A helicopter's tail rotor changes pitch when a ring slides along the tail shaft. A bellcrank below must push that ring without tilting it. Design the piece between them.

Datum: shaft axis at the ring's middle.

- Ring: 17 mm outside and 7 mm wide, with a groove 2.05 mm wide down to 13 mm diameter. It doesn't turn.
- Contact: two unhardened steel pins to ISO 2338, 2 mm across and 6 mm long, on the vertical line through the datum, one above and one below.
- Bellcrank: upper face 18.5 mm below the datum. Two M2.5 screws come up through it, 12 and 17 mm to one side of the datum, reaching 6 mm past its face. Seen from above, their row stands 20° off square to the shaft with the servo centred, and swings with the bellcrank from 9° to 35°.
- Load: 67 N along the shaft, either way, at the servo's peak torque.
- Oily exhaust, constant vibration.
- 1,000 a year.

Pushing from one side would cock the ring on its shaft. Two prongs therefore carry the pins above and below, so the push acts on the axis.

The fork is milled from aluminium, 5 mm thick. The prongs stand 8.8 mm from the axis, 0.3 mm clear of the ring. Each is 4 mm deep and holds its pin in a 1.98 mm reamed hole, a press fit. Set flush outside, the pins reach 1.7 mm into the groove and stay 0.3 mm off its floor. The throat lies 9.5 mm from the axis. Because the fork stands askew, the ring's edge comes nearest to it, at √(8.5² + 3.5²) = 9.2 mm, which leaves 0.3 mm at the closest point of the swing.

The foot is 10 mm wide, to take both screws, with threads 7 mm deep. There the load bends it with 67 x 18.5 = 1,240 N mm, or 30 MPa in the 10 x 5 mm section. Above the lower prong the back tapers, because only the upper pin's share passes there.

The part in CadQuery (millimetres):

```python
"""Crank fork. Drawn about the tail shaft, y up. Its pins take the slider ring from above and below, so that it is pushed on its axis."""

import cadquery as cq

PITCH = {2: 0.4, 2.5: 0.45, 3: 0.5, 4: 0.7, 6: 1.0, 10: 1.0}
TIGHT = 0.02
SPACER_T = 1
CASE = 26
BRACKET_T = 4.5
RING_D = 17
FORK_PIN = (2, 6)
FORK_PRONG = 4
FORK_T = 5
FORK_SCREWS = (12, 17)


def tap(body, d, depth, plane, points):
    """Blind threads, with the core hole two pitches deeper."""
    return (
        body.copyWorkplane(plane)
        .pushPoints(points)
        .hole(d, depth)
        .copyWorkplane(plane)
        .pushPoints(points)
        .hole(d - PITCH[d], depth + 2 * PITCH[d])
    )


FORK_FOOT, FORK_GAP, FORK_THREAD = CASE / 2 + BRACKET_T + SPACER_T, RING_D / 2 + 0.3, 7

tip, throat, top = -FORK_T / 2, FORK_SCREWS[0] - FORK_T / 2, FORK_GAP + FORK_PRONG
fork = (
    cq.Workplane("XY")
    .polyline([(tip, FORK_GAP), (throat, FORK_GAP), (throat, -FORK_GAP), (tip, -FORK_GAP), (tip, -top), (throat, -top), (throat, -FORK_FOOT), (FORK_SCREWS[1] + FORK_T / 2, -FORK_FOOT),
               (FORK_SCREWS[1] + FORK_T / 2, 1 - FORK_GAP), (throat + 3, top), (tip, top)])
    .close()
    .extrude(FORK_T / 2, both=True)
    .edges("|Z")
    .fillet(1.2)
)
fork = (
    fork.copyWorkplane(cq.Workplane("XZ", origin=(0, -top, 0)))
    .pushPoints([(0, 0)])
    .hole(FORK_PIN[0] - TIGHT, 2 * top)
)
foot = cq.Workplane("XZ", origin=(0, -FORK_FOOT, 0))
fork = tap(fork, 2.5, FORK_THREAD, foot, [(reach, 0) for reach in FORK_SCREWS])

result = fork
```
